Part: one wall of an air pouch in the fans that swing a soft arm's shoulder. Pouches fan out round a common fold line; take its centre as datum. A matching wall closes the pouch along the rim. The next pouch lies against this wall in a plane that passes through the fold and stands 7.5° off the rim's plane. Air goes on to that pouch through an 8 mm passage, 54 mm from the fold on the centre line. Cords hold the pouch by its inner edge, 43.5 mm either side of centre, with up to 60 N each. They run through separate loops of the same sheet, 12 mm wide, which are folded round the cord and heat-sealed to the outsides of the pouch's inner rim, so the wall needs no holes for them.

Pressure is 0.7 bar, with relief at 0.8 bar. When the fan is wide open, about 1,800 mm² of contact must remain round the air passage. The wall must fold and crease with every stroke, and join airtight to its neighbours. We use 24 a year.

A wall that creases at every stroke and must seal on both faces points to cloth with a weldable skin: woven polyethylene between LDPE films, 0.4 mm thick. For 24 a year it is stretched over a pad of its filled shape and trimmed at the seam, so no mould is needed.

The rim is flat and 6 mm wide, for the heat seal. The outline is 125 mm wide and runs from 20 to 120 mm from the fold. Inside the seam that leaves up to 113 by 88 mm, about five times the contact needed, so the patch can shrink as the fan opens. The sides and the outer edge draw in by several millimetres, as a filled pillow's do, and the corners stand out.

The bulge would rise 14 mm, but it is cut off flat at 7.5°, where the next pouch presses. The 8 mm air hole lies in that flat, so the two walls can be welded round it.

CAD program (FreeCAD, mm):

```python
"""Shoulder wall squeezed."""

import FreeCAD as App
import Part
from FreeCAD import Vector

WALL = 0.4
INSET = 0.6 * WALL  # of a bulge's inside, all round
POUCH_SEAM, AIR_HOLE = 6, 8
WIDTH, REACH, WAIST = 125, 120, 7
NOTCH = (7, 7, 4)
AIR = 54
NEAR = 26
PRESS = 7.5
BULGE = 14


def bezier(points):
    """A curve by its control points."""
    curve = Part.BezierCurve()
    curve.setPoles(points)
    return curve.toShape()


def patch(net):
    """A face by its rows of control points."""
    surface = Part.BezierSurface()
    surface.increase(len(net) - 1, len(net[0]) - 1)
    for i, row in enumerate(net, 1):
        for j, point in enumerate(row, 1):
            surface.setPole(i, j, point)
    return surface.toShape()


def both_sides(net):
    return [[[Vector(side * x, y, z) for x, y, z in row] for row in net] for side in (1, -1)]


def outline(net):
    """The face within the seam of a bulge, whose net runs from its centre line to its right edge."""
    right, left = [
        [Part.LineSegment(half[0][0], half[0][-1]).toShape(), bezier([row[-1] for row in half]), bezier(half[-1])]
        for half in both_sides(net)
    ]
    return Part.Face(Part.Wire(right + left[::-1]))


def closed(faces):
    solid = Part.Solid(Part.Shell(faces))
    if solid.Volume < 0:
        solid.reverse()
    return solid


def bulge(net):
    return closed([patch(half) for half in both_sides(net)] + [outline(net)])


def filled(net, lift, sink):
    """The room under a wall: a bulge, pressed flat at a plane."""
    room = bulge(net).translated(Vector(0, 0, lift))
    above = Part.makeBox(2 * WIDTH, 2 * REACH, 100, Vector(-WIDTH, 0, -sink))
    return room.cut(above.rotated(Vector(0, 0, 0), Vector(1, 0, 0), PRESS))


def pouch_net(grow):
    """Half a pillow on the fold X, reaching along Y: its corners stand out, its edges draw in."""
    half, near, far = WIDTH / 2 - POUCH_SEAM + grow, NEAR - grow, REACH - POUCH_SEAM + grow
    rows = zip((0, 0.03, 0.3, 0.68, 0.95, 1), (0, 0.9, 1.2, 1.15, 0.85, 0), (0, 0.1, 1.2, 1.5, 0.4, 0), (0, 0, 0, 0.2, 1, 1))
    columns = list(zip((0, 0.5, 0.92, 1), (1, 1, 0.66, 0), (*NOTCH, 0)))
    return [[(across * (half - waist * WAIST), near + along * (far - near) - edge * notch, high * full * BULGE) for across, full, notch in columns]
            for along, high, waist, edge in rows]


sheet = outline(pouch_net(POUCH_SEAM)).extrude(Vector(0, 0, WALL))
sheet = sheet.fuse(filled(pouch_net(0), WALL, 0)).removeSplitter()
sheet = sheet.cut(filled(pouch_net(-INSET), 0, WALL))

# hole for the air to the next pouch
hole = Part.makeCylinder(AIR_HOLE / 2, 4 * WALL, Vector(0, AIR, -2 * WALL))
sheet = sheet.cut(hole.rotated(Vector(0, 0, 0), Vector(1, 0, 0), PRESS))

result = sheet.removeSplitter()
Part.show(result)
```
